Four equal rings set the height of a bicycle's handlebar; removing some lowers it. Design the ring.

- The stack of four fills 36 mm on a steerer tube of 28.6 mm.
- Two 5 mm brake hoses run down side by side, just ahead of the steerer, with centres 17.2 mm ahead of its axis and 5.6 mm apart. They must stay hidden.
- The cover below has two pegs, 3.5 mm thick and 2 mm high, behind the steerer: on an 18.6 mm radius, 9 degrees to each side of the middle. They must stop the ring from turning. The part above expects the same pegs.
- Outside diameter of the neighbours: 46 mm.
- About 2 kN of clamping along the steerer.
- Rain and sweat; 80,000 a year.

At 80,000 a year, with pegs, pockets and a hose opening in one small ring, moulding is the natural process. Glass-filled nylon resists creep under the constant clamping.

The ring is 9 mm high and 46 mm across. An opening ahead of the steerer reaches out to a 20.5 mm radius and takes both hoses, which leaves 2.5 mm of wall to hide them. That wall also closes the ring round the hoses: before a ring can be taken out, both must be undone at the brake levers, and the brakes must be bled afterwards. A solid ring would be over 8 mm thick and would sink as it cools, so four curved pockets are cored from below. They leave walls of 2.2 to 3 mm under a 2 mm roof.

The pockets also do the keying: each peg of the ring below sits at the end of one, and the two together stop turning both ways. The top edge is bevelled, so where two rings meet about 500 mm² remains to carry 2 kN, which is 4 MPa.

CAD program (OpenSCAD, mm):

```openscad
// Spacer.

$fn = 96;

SPACER_H = 9;
SPACER_D = 46;
// in the spacers
POCKET_R = 18.6;
POCKET_W = 3.6;
POCKETS = [9, 84];

eps = 0.01;

function polar(r, angle) = [r * cos(angle), r * sin(angle)];

// Revolves a profile (r, z) round the Z axis.
module turned(points) {
    rotate_extrude() polygon(points);
}

module hose_outline(r) {
    intersection() {
        circle(r);
        polygon([[-8, -6], [-8, 6], [-30, 9], [-30, -9]]);
    }
}

// The opening ahead of the steerer through which both hoses run.
module hose_window(height, r = 20.5, taper = 0.7) {
    hull() {
        translate([0, 0, -eps])
            linear_extrude(eps) hose_outline(r);
        translate([0, 0, height])
            linear_extrude(eps)
                offset(delta = -height * tan(taper)) hose_outline(r);
    }
}

// Keys a headset piece to the next one
module peg(at, z, d = 3) {
    profile = [[0, z - 1], [d / 2 - 0.05, z - 1], [d / 2 - 0.1, z + 2], [0, z + 2]];
    translate([at[0], at[1], 0]) turned(profile);
}

// A curved slot that narrows upwards, 57 degrees long between the centres of its ends.
module pocket(start, height, taper = 1) {
    top_width = POCKET_W - 2 * height * tan(taper);
    rotate([0, 0, start]) {
        rotate_extrude(angle = 57)
            polygon([
                [POCKET_R - POCKET_W / 2, -eps],
                [POCKET_R + POCKET_W / 2, -eps],
                [POCKET_R + top_width / 2, height],
                [POCKET_R - top_width / 2, height],
            ]);
        for (end = [0, 57])
            rotate([0, 0, end])
                translate([POCKET_R, 0, -eps])
                    cylinder(h = height + eps, r1 = POCKET_W / 2, r2 = top_width / 2);
    }
}

module spacer_body(height) {
    difference() {
        turned([
            [SPACER_D / 2, 0],
            [SPACER_D / 2 - 0.1, height - 0.6],
            [SPACER_D / 2 - 0.7, height],
            [14.4, height],
            [14.5, 0],
        ]);
        hose_window(height);
        for (angle = POCKETS)  // cored from below
            for (start = [angle, -angle - 57])
                pocket(start, height - 2);
    }
}

union() {
    spacer_body(SPACER_H);
    for (s = [-1, 1])
        peg(polar(POCKET_R, s * POCKETS[0]), SPACER_H, POCKET_W);
}
```
